We need the body of a guide roller that runs along the edges of solar modules, outdoors.

1. Finished roller: 100 mm in diameter, 188 long over its two end caps.
2. The caps hold the bearings. Each has a 2.5 mm flange that lies on this part's end and a rim that is pressed 10.5 mm into it; the rims are turned to suit your bore.
3. A 3 mm rubber sleeve is moulded onto the outside. The mould closes on the tube's outside, on a land 1.5 mm wide at each end, which stays bare.
4. The module's edge bears on a strip from 4 to 26 mm from the upper end, with about 930 N if the robot jams. A hand may push the lower end with 250 N.
5. Keep it light: people lift the whole machine.
6. Yearly need: 2,000.

Rubber of 3 mm under a 100 mm roller leaves 94 mm outside, and drawn 6063-T6 tube with a 2 mm wall suits that. It weighs about 0.29 kg; a solid bar would weigh over 3. The two flanges take 5 of the 188 mm, so the tube is 183 long.

It is sawn a little long, and both ends are then faced. That makes them square and the length true, so the caps' bearings line up and the rubber mould meets its 1.5 mm land at both ends. A 0.5 mm lead-in at each bore starts the press fit without shaving the caps.

The jam load falls partly over the upper cap's rim, which backs the wall there. The rest of the strip is bare tube, and denting under 930 N has to be tested. The outside stays as drawn, because it is blasted and primed for the rubber.

CAD program (OpenSCAD, mm):

```openscad
// Roller tube. Its lower end is z = 0; ROLLER_TOP and ROLLER_BOTTOM are heights from the top of the module's edge.

$fn = 180;

ROLLER_TOP = -4;
ROLLER_BOTTOM = -192;
TUBE_D = 94;
TUBE_WALL = 2;
CAP_WALL = 2.5;
ROLLER_L = ROLLER_TOP - ROLLER_BOTTOM;
TUBE_L = ROLLER_L - 2 * CAP_WALL;

bore = TUBE_D / 2 - TUBE_WALL;

rotate_extrude()
    polygon([
        [bore + 0.5, 0],
        [TUBE_D / 2, 0],
        [TUBE_D / 2, TUBE_L],
        [bore + 0.5, TUBE_L],
        [bore, TUBE_L - 0.5],
        [bore, 0.5]
    ]);
```
